Two paper-thin actuators get their current through four small terminals set into an insulating strip. Please design the terminal; one shape should serve all four corners, which mirror each other in x and y. We need twenty a year.

From the point on the strip's top face midway between the two actuators, one corner's recess runs from x = 1.3 to the strip's edge at 5.5, and from y = 1.9 to 12.3. It is 0.6 mm deep with 1 mm corner radii. The actuator's tab, 0.033 mm thick, covers x = 1.5 to 5.5 and y = 2.1 to 8.1. It is bonded on top with conductive adhesive, under 0.05 mm of tape that must stay below the strip's surface.

Beyond the tab, around y = 10.9, comes a soldered joint: a 0.8 mm lead, or a flat link 2 mm wide and 0.3 mm thick that may not stand above the strip. Current is 1 A in pulses. The film bends down over the terminal's outer edge by up to 43°.

Copper sheet of 0.2 mm suits both stacks. With film and tape it reaches 0.28 mm in the 0.6 mm recess. With the link it makes 0.5 mm and leaves 0.1 mm for the solder and the glue under the terminal. In 0.3 mm sheet the metal alone would fill the 0.6 mm, and solder and glue would lift the link above the strip, by up to 0.1 mm.

The pad is 4 × 6 mm, the full size of the tab, and leaves 0.2 mm of play to the recess's inner walls. A tail 3 mm wide and 4 mm long carries the solder joint away from the film. It lies along the outer edge, so opposite tails are 5 mm apart while the pads are 3 mm apart. The part is flat, so turning it over gives the other hand, and one outline serves all corners.

All corners have 0.5 mm radii, which also clear the recess's 1 mm corners. The blanks are laser-cut, then tumbled, because a burr on the outer edge would score the film that bends over it. Silver plating keeps the adhesive joint conducting.

The model, in CadQuery:

```python
"""Root contact. A pad under one tab of an actuator (the hinge), with a tail to solder to; turned over, it serves the other hand.

The origin is on the outer edge where pad and tail meet, at the brief's x = 5.5 and y = 8.1, halfway through the copper.
"""

import cadquery as cq

STICK_W = 11
HINGE_LEG = 6
TAB_GAP = 3  # between the left and the right tabs
TAB_L = (STICK_W - TAB_GAP) / 2
COPPER_T = 0.2  # with the 0.3 mm link on top, leaves 0.1 mm of the recess for solder and glue
TAIL_W, TAIL_L, COPPER_R = 3, 4, 0.5  # solder tail of a contact

# The two arcs between tail and pad meet halfway along the 1 mm step.
contact = (
    cq.Workplane("XY")
    .moveTo(-TAB_L + COPPER_R, -HINGE_LEG)
    .lineTo(-COPPER_R, -HINGE_LEG)
    .tangentArcPoint((COPPER_R, COPPER_R))
    .lineTo(0, TAIL_L - COPPER_R)
    .tangentArcPoint((-COPPER_R, COPPER_R))
    .lineTo(-TAIL_W + COPPER_R, TAIL_L)
    .tangentArcPoint((-COPPER_R, -COPPER_R))
    .lineTo(-TAIL_W, COPPER_R)
    .tangentArcPoint((-COPPER_R, -COPPER_R))
    .tangentArcPoint((-COPPER_R, -COPPER_R))
    .lineTo(-TAB_L, -HINGE_LEG + COPPER_R)
    .tangentArcPoint((COPPER_R, -COPPER_R))
    .close()
    .extrude(COPPER_T / 2, both=True)
)

result = contact
```
